Three gripping claws hang on the front of this fixed rod, and a sliding barrel closes them. From its front face backward: the claws, 3 mm thick and 120 degrees apart, turn on 4 x 12 mm dowel pins set crosswise at 5 mm, 6.7 mm off the axis; their roots have a 4 mm radius about the pins. The barrel's 26 mm bore slides over the front. A spring of 20.5 mm inner diameter bears at 11 mm. A bush of 14 mm bore slides along the rod, and its end must be stopped at 21.5 mm. A piston of 10.5 mm bore is clamped from 66 to 73.5 mm. Behind it a shank has the same bore for 10 mm, then M10 to 104.5 mm, with an 8.5 mm hole beyond for a key. Each claw pulls forward with 1.7 kN. Pins must come out for service. Quantity: 1,200 a year.

One piece takes the claws' 5.2 kN straight to the shank's thread, so it is turned from quenched and tempered 42CrMo4, 101.5 mm long.

- Hub: 25.92 mm across, to guide the barrel. Its slots are 3.25 mm wide and 10 mm deep; the claw roots reach 9 mm.
- Pins: each cross hole is reamed to 4.02 mm from one side and ends in a 2.5 mm push-out hole. Three M3 tapped holes in the hub's face, 9 mm off the axis, meet the cross holes, and set screws in them shut the pins in.
- A 20 mm spigot centres the spring and ends at 21.5 mm as the bush's stop.
- The stem is ground to 13.95 mm up to its shoulder at 66 mm. A 10.47 mm pilot then centres piston and shank.
- The M10 tail has a 5 mm hexagon socket, reached through the shank. At 13 N m it clamps with about 6.5 kN, more than the claws' pull.

The model, in CadQuery:

```python
"""Rod."""

from math import cos, radians, tan
import cadquery as cq

CLAWS = 3
LEAD_IN = 0.5  # chamfer on lands and shaft ends
EDGE_BREAK = 0.3
RUN_PLAY = 0.03  # close fits, on the diameter
DRILL_POINT = 140
HUB_BORE = 26
SLOT_W = 3.25
BOSS_Z = 62.5
HUB_PROUD = 3.5  # of the barrel's nose, claws open
HUB_CHAMFER = 0.8
LOCK_R = 9  # three set screws, with thread locker, stand across the pin holes: each pin is pushed up to one, and shut in by the next
HUB_PLAY = 0.08
HUB_L = 11
HUB_SLOT_L = 10
HUB_GUIDE_L = 9.5  # behind this the hub is relieved, and the spring's room vents through the slots
HUB_RELIEF_D = 25
PIVOT_Z = 5
PIVOT_R = 6.7
LOCK_TAP_L = 6
LOCK_DRILL_L = 7.5
PIN_HOLE = 4.02
PIN_ENTRIES = (-1, 1, 1)  # the side from which each pin goes in
PIN_SPOT_D, PIN_SPOT_L = 5, 9  # a spot face, on which the drill starts square
PIN_REAM_L = 6.5
PIN_DRILL_D, PIN_DRILL_L = 3.8, 7
PUSH_OUT_D = 2.5
SPIGOT_D = 20
SPIGOT_Z = 21.5
STEM_BORE = 14
STEM_PLAY = 0.05  # the stem has no seal: 0.3 to 0.8 litres a minute leak along its bush at the highest pressure, and flush the nose
PILOT_BORE = 10.5  # H7 in piston and shank, which the pilot centres
PILOT_L = 13.5
TAIL_D = 10
TAIL_L = 35.5
TAIL_CHAMFER = 1
TAIL_KEY, TAIL_KEY_L, TAIL_DRILL_L = 5, 6, 8
CENTRE_D, CENTRE_ANGLE = 6.4, 60
M3 = 3
M3_PITCH = 0.5
SECTOR = 360 / CLAWS
HUB_D = HUB_BORE - HUB_PLAY
STEM_D = STEM_BORE - STEM_PLAY
PILOT_D = PILOT_BORE - RUN_PLAY
SHOULDER_Z = HUB_PROUD + BOSS_Z
PILOT_Z = SHOULDER_Z + PILOT_L
ROD_L = SHOULDER_Z + TAIL_L
CENTRE_L = CENTRE_D / 2 / tan(radians(CENTRE_ANGLE / 2))


def point_of(d):
    """The length of a drill's point."""
    return d / 2 / tan(radians(DRILL_POINT / 2))


def turned_hole(*outline):
    """A hole down from z = 0, from the (diameter, depth) of its corners."""
    points = [(0, 0)] + [(d / 2, -depth) for d, depth in outline]
    return cq.Workplane("XZ").polyline(points).close().revolve(360, (0, 0, 0), (0, 1, 0))


def thread_mouth(d, pitch, tap_l):
    """The corners of a tapped hole's chamfer and thread, down to its core hole."""
    return (d + 2 * EDGE_BREAK, 0), (d, EDGE_BREAK), (d, tap_l), (d - pitch, tap_l)


def turn(piece, angle):
    """The piece, turned about the rod's axis."""
    return piece.rotate((0, 0, 0), (0, 0, 1), angle)


lock_hole = turned_hole(*thread_mouth(M3, M3_PITCH, LOCK_TAP_L), (M3 - M3_PITCH, LOCK_DRILL_L), (0, LOCK_DRILL_L + point_of(M3 - M3_PITCH)))
key_hole = turned_hole((CENTRE_D, 0), (TAIL_KEY, CENTRE_L * (1 - TAIL_KEY / CENTRE_D)), (TAIL_KEY, TAIL_DRILL_L), (0, TAIL_DRILL_L + point_of(TAIL_KEY)))
spot, reamed, drilled = HUB_D / 2 - PIN_SPOT_L, HUB_D / 2 + PIN_REAM_L, HUB_D / 2 + PIN_DRILL_L
pin_hole = turned_hole((PIN_SPOT_D, 0), (PIN_SPOT_D, spot), (PIN_HOLE + 2 * EDGE_BREAK, spot), (PIN_HOLE, spot + EDGE_BREAK), (PIN_HOLE, reamed), (PIN_DRILL_D, reamed),
                       (PIN_DRILL_D, drilled), (PUSH_OUT_D, drilled + point_of(PIN_DRILL_D - PUSH_OUT_D)), (PUSH_OUT_D, HUB_D), (0, HUB_D))

# hub, spigot, stem, pilot and thread
rod = (
    cq.Workplane("XZ")
    .polyline([
        (0, 0),
        (HUB_D / 2 - HUB_CHAMFER, 0), (HUB_D / 2, HUB_CHAMFER),
        (HUB_D / 2, HUB_GUIDE_L - LEAD_IN), (HUB_RELIEF_D / 2, HUB_GUIDE_L),
        (HUB_RELIEF_D / 2, HUB_L - EDGE_BREAK), (HUB_RELIEF_D / 2 - EDGE_BREAK, HUB_L),
        (SPIGOT_D / 2, HUB_L),
        (SPIGOT_D / 2, SPIGOT_Z - EDGE_BREAK), (SPIGOT_D / 2 - EDGE_BREAK, SPIGOT_Z),
        (STEM_D / 2, SPIGOT_Z),
        (STEM_D / 2, SHOULDER_Z - EDGE_BREAK), (STEM_D / 2 - EDGE_BREAK, SHOULDER_Z),
        (PILOT_D / 2, SHOULDER_Z),
        (PILOT_D / 2, PILOT_Z - LEAD_IN), (TAIL_D / 2, PILOT_Z),
        (TAIL_D / 2, ROD_L - TAIL_CHAMFER), (TAIL_D / 2 - TAIL_CHAMFER, ROD_L),
        (0, ROD_L),
    ])
    .close()
    .revolve(360, (0, 0, 0), (0, 1, 0))
)

# centre hole and hexagon socket
socket = (
    cq.Workplane("XY", origin=(0, 0, ROD_L))
    .polygon(6, (TAIL_KEY + RUN_PLAY) / cos(radians(30)))
    .extrude(-TAIL_KEY_L)
)
rod = rod.cut(key_hole.translate((0, 0, ROD_L))).cut(socket)

# slots for the claws
slot = cq.Workplane("XY").box(HUB_BORE, SLOT_W, HUB_SLOT_L, centered=(False, True, False))
for k in range(CLAWS):
    rod = rod.cut(turn(slot, k * SECTOR))
rod = rod.faces("<Z").edges("%LINE").chamfer(EDGE_BREAK)

# pin holes, and a set screw where two of them meet
for k, side in enumerate(PIN_ENTRIES):
    pin = pin_hole.rotate((0, 0, 0), (1, 0, 0), -90 * side).translate((PIVOT_R, side * HUB_D / 2, PIVOT_Z))
    rod = rod.cut(turn(pin, k * SECTOR))
lock = lock_hole.rotate((0, 0, 0), (1, 0, 0), 180).translate((LOCK_R, 0, 0))
for k in range(CLAWS):
    rod = rod.cut(turn(lock, (k + 0.5) * SECTOR))

result = rod
```
